This is the underside of a toy's two-handed remote, 100,000 a year: it carries the hands, the cells and the board. The remote weighs about 140 g with its cells and must survive a fall of 850 mm.

Datum: the seam with the upper shell, at its middle; y away from the child, z up. The seam is about 140 x 97 mm. The upper shell's bosses end at z = 5, at (±14.5, 30.5) and (±50.5, -30), for 2.2 mm screws from below. The board's underside lies at z = 0.8. It has screw holes at (±35, 3) and 2.5 mm holes at (±39.1, 30.5), behind the switches of the two shoulder buttons, which need it placed within 0.1 mm. The upper shell's rim has notches that are open toward the seam: one 16 mm wide at (0, -24.5) for the power slider, and one 21 mm wide at (±41.5, 43.1), turned 11° outward, for each shoulder button.

Three AAA cells, 10.5 x 44.5 mm at most, lie side by side between bought contact plates 0.4 mm thick. Their lid lies on the underside at z = -15. It has hooks 6 mm wide at x = ±6 on the far side and an M2 screw at (0, -14.2), in a boss 4.7 mm across that ends at z = -10.5, and it is pulled with 50 N.

Hands, cells and board all hang on this piece, so I make it one ABS injection moulding with 2.1 mm walls. Two rounded grips, 30 mm wide, reach down to z = -28.6 and give the fingers a hold.

The cell bay is 50.2 x 36.1 mm, with the cells at 11 mm pitch and ribs between them. T-shaped keepers let the contact plates be pressed in. Two windows in the bay's far wall take the lid's hooks.

The insert for the lid's screw is set from inside, above a 0.8 mm shoulder. A pull on the lid draws it against the shoulder, and not out of its hole.

Wells of 4.8 mm sink the four shell screws. The board rests on posts. A flat peg, 2.35 mm long, stands in each 2.5 mm hole and sets the board within 0.075 mm along the button's push; screws alone have more play.

A lip of 1 x 1 mm lines up the seam. Keys and a post at the rim guide and stop each shoulder button.

The model, in CadQuery:

```python
"""Remote lower shell. With the cell bay, the screw wells and the posts for the board."""

import math
import cadquery as cq

DRAFT = 1
BAY_RIM_Z = 17.5
DOOR_Z = 12
DOOR_T = 1.1
CAPTIVE_CLEAR_D = 2.4
CAPTIVE_BOSS_D, CAPTIVE_BOSS_H = 4.6, BAY_RIM_Z - DOOR_Z + DOOR_T
INSERT_L = 3
INSERT_HOLE_D = 2.95
INSERT_BOSS_D, INSERT_SHOULDER, INSERT_MOUTH_D = 6, 0.8, 3.6
SHELL_WALL = 2.1
REMOTE_OUTLINE = [(0, -24.5, 6.5), (14, -26, 6.5), (25.5, -31.5, 6.5), (34.5, -41, 6), (42.5, -49.5, 6.5), (52.5, -53, 7), (63.5, -45, 6.5), (69.5, -27.5, 5), (70, -7, 6),
                  (67.5, 12, 8), (61.5, 28.5, 8), (50.5, 40.5, 8), (35, 43.5, 9), (17, 42, 11), (0, 41.5, 12)]  # x, y at the seam; the third value shapes only the upper shell
KEEL = [(0, 0), (-5.5, 0.9), (-10.5, 3.2), (-15, 7.8)]  # z, step in from the seam
KEEL_Z = KEEL[-1][0]
GRIP_AT, GRIP_W, GRIP_L, GRIP_Z, GRIP_DEPTH = (50.5, -22), 15, 25.5, -6, 22.6
LIP_T, LIP_H = 1, 1
SLIDER = (12, 7, 6)
SLIDER_Y = -25.3
SHOULDER_AT = (41.5, 43.1)
SHOULDER_TURN = 11
SHOULDER = (20, 2.2, 6.5)
SHOULDER_REACH, SHOULDER_WALL, SHOULDER_KEYS = 6.4, 1.3, 15.7
STOP_POST = (2, 3.5, -1)
SHELL_SCREWS = [(14.5, 30.5), (-14.5, 30.5), (50.5, -30), (-50.5, -30)]
REMOTE_SCREW_L = 6.5
REMOTE_PILOT_D = 1.75
REMOTE_CLEAR_D = 2.6
REMOTE_BOSS_D, WELL_D, BOSS_Z = 4.6, 4.8, 5
PANEL_Z, PANEL_T = 0.8, 1.2  # the remote's board
PANEL_TOP = PANEL_Z + PANEL_T
PANEL_SCREWS, PANEL_RESTS = [(35, 3), (-35, 3)], [(49.5, 26), (-49.5, 26), (0, 3.5), (29.5, 31), (-29.5, 31), (29, -14.5), (-29, -14.5)]
PANEL_PEG = (1.1, 2.35)
PANEL_PEG_Y = -12.8
CELL_PITCH = 11
CELL_Y = 7
CELL_BAY_L, CELL_BAY_Y, CELL_BAY_TOP, CELL_BAY_WALL = 50, (-9.8, 26.3), -4.1, 1.4
CONTACT_T = 0.4
CONTACT_W = 9
CELL_COVER_T = SHELL_WALL
CELL_COVER_SCREW = (0, -14.2)
CELL_COVER_Z = KEEL_Z - CELL_COVER_T
HOOK_X = (6, -6)
TAB_W = 6


def lean(height, angle=DRAFT):
    """How far a drafted wall moves over that height."""
    return height * math.tan(math.radians(angle))


def drafted_block(length, width, radius, z0, z1, at=(0, 0), angle=DRAFT):
    """A block with round corners that has its full size at z0 and narrows toward z1."""
    outline = cq.Sketch().rect(length, width).vertices().fillet(radius)
    return cq.Workplane("XY", origin=(*at, z0)).placeSketch(outline).extrude(z1 - z0, taper=angle)


def drafted_pin(d, z0, z1, places=((0, 0),), angle=DRAFT):
    """Round pins of diameter d at z0 that narrow toward z1."""
    return cq.Workplane("XY", origin=(0, 0, z0)).pushPoints(places).circle(d / 2).extrude(z1 - z0, taper=angle)


def insert_seat(at, face, top):
    """From a boss's face up to its top: a hole for the screw, the shoulder against which the screw draws the insert, and the insert's hole with a wider mouth."""
    screw, hole, mouth, floor = CAPTIVE_CLEAR_D / 2, INSERT_HOLE_D / 2, INSERT_MOUTH_D / 2, face + INSERT_SHOULDER
    return (
        cq.Workplane("XZ")
        .polyline([(0, face), (screw, face), (screw, floor), (hole, floor), (hole, floor + INSERT_L), (mouth, floor + INSERT_L + mouth - hole), (mouth, top), (0, top)])
        .close()
        .revolve(360, (0, 0, 0), (0, 1, 0))
        .translate((*at, 0))
    )


def mirrored(x, y):
    return [(x, y), (-x, y)]


def remote_ring(inset, z=0.0):
    """The remote's outline at a height, stepped in by inset."""
    rows = REMOTE_OUTLINE + [(-x, y, flare) for x, y, flare in REMOTE_OUTLINE[-2:0:-1]]
    points = []
    for before, (x, y, _), after in zip(rows[-1:] + rows[:-1], rows, rows[1:] + rows[:1]):
        inward = cq.Vector(before[1] - after[1], after[0] - before[0], 0).normalized()
        points.append(cq.Vector(x, y, z) + inward * inset)
    start = len(REMOTE_OUTLINE) - 1
    ring = cq.Edge.makeSpline(points[start:] + points[:start], periodic=True, parameters=list(range(len(points) + 1)))
    return cq.Wire.assembleEdges([ring])


def rim_band(outer, inner, z0, z1):
    """A band along the seam between two steps in."""
    band = cq.Solid.extrudeLinear(remote_ring(outer, z0), [remote_ring(inner, z0)], cq.Vector(0, 0, z1 - z0))
    return cq.Workplane(obj=band)


def shoulder_place(side):
    """y points out through the wall."""
    return cq.Location((side * SHOULDER_AT[0], SHOULDER_AT[1], 0), (0, 0, 1), -side * SHOULDER_TURN)


def at_shoulders(body):
    """A copy of the body at each shoulder button."""
    return cq.Workplane().newObject([body.val().moved(shoulder_place(side)) for side in (1, -1)])


def wall_notches(z0, z1, grow=0.0):
    """Openings for the slider and the shoulder buttons."""
    slider = drafted_block(SLIDER[0] + SLIDE_SWITCH_TRAVEL + 2 + grow, 12, 0.3, z0, z1, (0, SLIDER_Y + 3), 3)
    shoulder = drafted_block(SHOULDER[0] + 1.1 + grow, 12, 0.3, z0, z1, (0, -2), 3)
    return slider.union(at_shoulders(shoulder))


def lower_form(wall=0.0):
    """The lower shell's outside with its grips, or with a wall the room in it."""
    lifts, grows = (0, 0, 0.35, 1), (1, 1, 0.9, 0.5)
    grip = (
        cq.Workplane("XZ")
        .moveTo(0, wall - GRIP_DEPTH)
        .ellipseArc(GRIP_W - wall, GRIP_DEPTH - wall, 270, 360)
        .lineTo(0, 0)
        .close()
        .revolve(360, (0, 0, 0), (0, 1, 0))
        .val()
        .transformGeometry(cq.Matrix([[1, 0, 0, 0], [0, (GRIP_L - wall) / (GRIP_W - wall), 0, 0], [0, 0, 1, 0]]))
    )
    rings = [remote_ring(step + wall * grow, z + wall * lift) for (z, step), lift, grow in zip(KEEL, lifts, grows)]
    form = cq.Workplane(obj=cq.Solid.makeLoft(rings))
    for x, y in mirrored(*GRIP_AT):
        form = form.union(cq.Workplane(obj=grip.translate(cq.Vector(x, y, GRIP_Z))))
    return form


def cell_bay(wall=0.0):
    return drafted_block(CELL_BAY_L + 0.24 + 2 * wall, CELL_BAY_Y[1] - CELL_BAY_Y[0] + 2 * wall, 0.5 + wall, KEEL_Z - 0.5, CELL_BAY_TOP + wall, (0, sum(CELL_BAY_Y) / 2), 0.6)


CELL_ROWS = [CELL_Y + k * CELL_PITCH for k in (-1, 0, 1)]


def hook_windows():
    """Openings in the bay's front wall for the cover's hooks."""
    floor, lid = KEEL_Z + SHELL_WALL, CELL_BAY_TOP + CELL_BAY_WALL
    return [drafted_block(TAB_W + 0.6, 3.4, 0.2, floor, lid + 1, (x, CELL_BAY_Y[1] + 0.5), -3) for x in HOOK_X]


def cover_well(wall=0.0):
    """The room for the cell cover's boss."""
    return drafted_pin(CAPTIVE_BOSS_D + 1 + 2 * wall, KEEL_Z - 0.5, CELL_COVER_Z + CAPTIVE_BOSS_H + wall, [CELL_COVER_SCREW])


def panel_peg():
    """In the frame of shoulder_place, from the seam up: the seat under the board, the peg, and its tapered tip."""
    (width, length), at, neck = PANEL_PEG, (0, PANEL_PEG_Y), lean(PANEL_T, 0.5)
    return (
        drafted_block(width + 0.1, length + 2, 0.2, 0, PANEL_Z, at)
        .union(drafted_block(width, length, 0.5, PANEL_Z, PANEL_TOP, at, 0.5))
        .union(drafted_block(width - 2 * neck, length - 2 * neck, 0.5 - neck, PANEL_TOP, PANEL_TOP + 0.8, at, 20))
    )


SLIDE_SWITCH_TRAVEL = 2  # travel from one position to the next

deep, well_top = GRIP_Z - GRIP_DEPTH - 1, CELL_COVER_Z + CAPTIVE_BOSS_H
boss_top = well_top + INSERT_SHOULDER + INSERT_L + 0.6
post_y = STOP_POST[2] - STOP_POST[1] / 2

# the room inside, less all that stands in it
room = (
    lower_form(SHELL_WALL)
    .cut(cell_bay(CELL_BAY_WALL))
    .cut(drafted_pin(WELL_D + 2.6 + 2 * lean(BOSS_Z - deep, 0.6), deep, BOSS_Z, SHELL_SCREWS, 0.6))
)
for x, y in SHELL_SCREWS[:2]:  # webs from the front wells to the bay
    room = room.cut(drafted_block(WELL_D + 2, 4, 0.2, KEEL_Z, CELL_BAY_TOP + CELL_BAY_WALL, (x, y - 2), 0.6))
room = (
    room.cut(drafted_pin(REMOTE_BOSS_D + 0.6, deep, PANEL_Z, PANEL_SCREWS, 0.6))
    .cut(drafted_pin(3, deep, PANEL_Z, PANEL_RESTS, 0.6))
    .cut(cover_well(CELL_BAY_WALL))
    .cut(drafted_pin(INSERT_BOSS_D + 0.6, well_top, boss_top, [CELL_COVER_SCREW]))
)

shell = (
    lower_form()
    .cut(room)
    .union(drafted_pin(WELL_D + 2.6 + 2 * lean(BOSS_Z, 0.6), 0, BOSS_Z, SHELL_SCREWS, 0.6))
    .union(drafted_pin(REMOTE_BOSS_D + 0.6 - 2 * lean(-deep, 0.6), 0, PANEL_Z, PANEL_SCREWS, 0.6))
    .union(drafted_pin(3 - 2 * lean(-deep, 0.6), 0, PANEL_Z, PANEL_RESTS, 0.6))
)

# two keys guide each shoulder button and keep it in; the post between them takes a hard press
for at in mirrored(SHOULDER_KEYS / 2, SHOULDER_WALL + 1.95 - SHOULDER_REACH):
    shell = shell.union(at_shoulders(drafted_block(1.3, 3.8, 0.2, 0, 4, at)))
shell = shell.union(at_shoulders(drafted_block(*STOP_POST[:2], 0.5, 0, 4, (0, post_y))))
shell = shell.union(at_shoulders(panel_peg()))

# the lip, left out at the notches
lip = rim_band(SHELL_WALL - LIP_T, SHELL_WALL - 0.03, 0, LIP_H).cut(wall_notches(-1, LIP_H + 1, 5))
shell = shell.union(lip)

shell = (
    shell.cut(cell_bay())
    .cut(drafted_pin(WELL_D + 2 * lean(BOSS_Z - deep, 0.6), deep, BOSS_Z - 1.6, SHELL_SCREWS, 0.6))
    .cut(drafted_pin(REMOTE_CLEAR_D, 0, BOSS_Z, SHELL_SCREWS, 0))
    .cut(drafted_pin(REMOTE_PILOT_D, PANEL_Z, PANEL_Z - REMOTE_SCREW_L, PANEL_SCREWS, 0.5))
    .cut(drafted_pin(2.6, KEEL_Z - 1, PANEL_Z - REMOTE_SCREW_L - 1.5, PANEL_SCREWS, 0.6))  # cored from below
    .cut(cover_well())
    .cut(insert_seat(CELL_COVER_SCREW, well_top, boss_top))
)

bay_top = cq.Workplane("XY", origin=(0, 0, CELL_BAY_TOP))
# ribs between the cells, and before the last
shell = shell.union(bay_top.pushPoints([(0, y + CELL_PITCH / 2) for y in CELL_ROWS]).rect(30, 1.5).extrude(-3.2, taper=DRAFT))
# T-shaped keepers, behind which the contacts are pressed in
for end, rows in ((1, (-1.5, -0.5, 1.5)), (-1, (-1.5, 0.5, 1.5))):
    keeper_x = CELL_BAY_L / 2 - CONTACT_T - 0.55
    heads = [(end * keeper_x, CELL_Y + k * CELL_PITCH) for k in rows]
    stems = [(end * (keeper_x + 0.8), CELL_Y + k * CELL_PITCH) for k in rows]
    shell = shell.union(bay_top.pushPoints(heads).rect(1.1, CELL_PITCH - CONTACT_W + 1.4).extrude(-6))
    shell = shell.union(bay_top.pushPoints(stems).rect(1.2, CELL_PITCH - CONTACT_W + 0.04).extrude(-6))
# slots for the two solder tags
tags = [(CELL_BAY_L / 2 - 0.5, CELL_ROWS[0]), (0.5 - CELL_BAY_L / 2, CELL_ROWS[2])]
shell = shell.cut(bay_top.pushPoints(tags).rect(1, 3).extrude(CELL_BAY_WALL))
for window in hook_windows():
    shell = shell.cut(window)

# ribs on which the shoulder buttons slide
ribs = drafted_block(STOP_POST[0] + 0.35, 6, 0.2, KEEL_Z, 1, (0, -3), 0.6)
ribs = ribs.union(drafted_block(1.6, 10, 0.2, KEEL_Z, 1, (0, PANEL_PEG_Y + 2.5), 0.6))  # runs on under the board to its peg
for at in mirrored(SHOULDER_KEYS / 2, -4):
    ribs = ribs.union(drafted_block(1.6, 8, 0.2, KEEL_Z, 1, at, 0.6))
shell = shell.union(at_shoulders(ribs).intersect(lower_form(SHELL_WALL / 2)))

result = shell
```
